- One at each end of a toy robot's leg shaft swings a leg. The two must stand half a turn apart and should be the same piece.
- Datum: the gearbox's seam. Distances go outward along the shaft.
- Gearbox wall: from 15 to 16.5, with a bore of 10.2 that serves as the bearing. The crank can enter only from inside.
- Shaft: a hexagon, 3 across flats, that ends at 19.4.
- Leg bar: from 22.1 to 25.1, with an upright slot 4.6 wide. The throw is 2.5.
- On one side this piece also turns a sliding clutch dog. The dog has six jaws between radii 4.4 and 6.5, from 8.1 to 12.0, and slides 1.6 outward. A spring 8 across pushes it with 4.5 N and needs a seat at 13.85.
- Worst load: 60 mN m, at which the dog's clutch slips, or 24 N on one leg bar in mid-swing. At the ends of the swing the clutch can't relieve the pin. A child's 20 N on the foot, 105 below the hip, then puts 20 × 105 / 29 = 72 N on the pin, 29 above the hip.
- 200,000 a year.

Since the crank goes through its bearing from inside, everything outboard must fit within the journal. A pin 4.4 across at a throw of 2.5 reaches 4.7 from the axis, inside the journal's radius of 5. So journal and pin are one acetal moulding, with no separate arm to attach.

The pin is 5.2 long and passes the leg bar by 0.7. With 72 N at 3 mm from its root it sees 72 × 3 / 8.4 = 26 MPa, under half of acetal's yield strength of about 60 MPa.

A flange 13.4 across stops the crank 0.15 from the wall and seats the spring. Six jaws reach 3.9 inward from it. They overlap the dog's by 2.1 when it is engaged, and still leave 0.2 at its full slide.

The bore is a hexagon 0.06 under the shaft's size, closed at 19.4 by a floor that stops the shaft. The hexagon gives the half turn between the two cranks without fine adjustment, but a crank also goes on 60 degrees off. So the fixture that presses them on must hold the two pins opposite each other.

The model, in CadQuery:

```python
"""Leg crank. It goes into its bearing from inside, up to its flange. The right one's jaws turn the dog."""

import math
import cadquery as cq

CORE_DRAFT = 0.6
LEG_THROW = 2.5
SHAFT_D = 3
SLIP = 0.1
TIGHT = 0.06


def polar(length, angle):
    return (length * math.cos(math.radians(angle)), length * math.sin(math.radians(angle)))


def lean(angle):
    return math.tan(math.radians(angle))


CASE_H = 16.5
CASE_WALL = 1.5
LEG_JOURNAL_D = 10
CRANK_H = 16.8
CRANK_T = 3.8
CRANK_PIN_D = 4.4
DOG_R = 6.5
JAWS = 6
JAW_R = 4.4
LEG_JAW = 3.9
CRANK_FACE = CRANK_H + CRANK_T
LEG_SEAT_H = 13.85
SHAFT_END = CRANK_FACE - 1.2  # the floor of a crank's bore


def peg(at, d, start, end, draft=CORE_DRAFT):
    """A round pin or boss, d across at height `start`, that narrows toward `end`."""
    height = end - start
    return cq.Solid.makeCone(d / 2, d / 2 - height * lean(draft), height, cq.Vector(*at, start))


def hex_seat(across, mouth, end):
    """The bore that a shaft's hexagon is pressed into, with its lead-in."""
    corners_d = 2 * (across - TIGHT) / math.sqrt(3)
    lead_d = 2 * (across - TIGHT + 2 * 0.4) / math.sqrt(3)
    bore = cq.Workplane("XY", origin=(0, 0, mouth)).polygon(6, corners_d).extrude(end - mouth)
    lead_in = (
        cq.Workplane("XY", origin=(0, 0, mouth))
        .polygon(6, lead_d)
        .workplane(offset=0.4)
        .polygon(6, corners_d)
        .loft(ruled=True)
    )
    return bore.union(lead_in)


def jaws(length, h, way, turn=0):
    """A ring of pointed jaws that stands on the height h. Two rings slide in each other on radial flanks, which don't bind under torque."""

    def section(rise, point=0):
        by = rise * lean(CORE_DRAFT)
        a, b = (
            [polar(r, s * (90 / JAWS - math.degrees((SLIP / 2 + by + point) / r))) for s in (-1, 0, 1)]
            for r in (JAW_R + by, DOG_R - by)
        )
        return (
            cq.Workplane("XY", origin=(0, 0, h + way * rise))
            .moveTo(*a[0])
            .threePointArc(a[1], a[2])
            .lineTo(*b[2])
            .threePointArc(b[1], b[0])
            .close()
            .val()
        )

    jaw = cq.Solid.makeLoft([section(0), section(length - 0.5), section(length, 0.5)], True)
    return [jaw.rotate(cq.Vector(0, 0, 0), cq.Vector(0, 0, 1), turn + 360 * k / JAWS) for k in range(JAWS)]


flange = CASE_H - CASE_WALL - 0.15
crank = (
    cq.Workplane("XY", origin=(0, 0, LEG_SEAT_H))
    .circle(DOG_R + 0.2)
    .extrude(flange - LEG_SEAT_H)
    .union(cq.Workplane(obj=peg((0, 0), LEG_JOURNAL_D, flange, CRANK_FACE, 0.5)))
    .union(cq.Workplane(obj=peg((0, LEG_THROW), CRANK_PIN_D, CRANK_FACE, CRANK_FACE + 5.2, 0.5)))
    .cut(hex_seat(SHAFT_D, LEG_SEAT_H, SHAFT_END))
)
for jaw in jaws(LEG_JAW, LEG_SEAT_H, -1, 180 / JAWS):
    crank = crank.union(cq.Workplane(obj=jaw))

result = crank
```
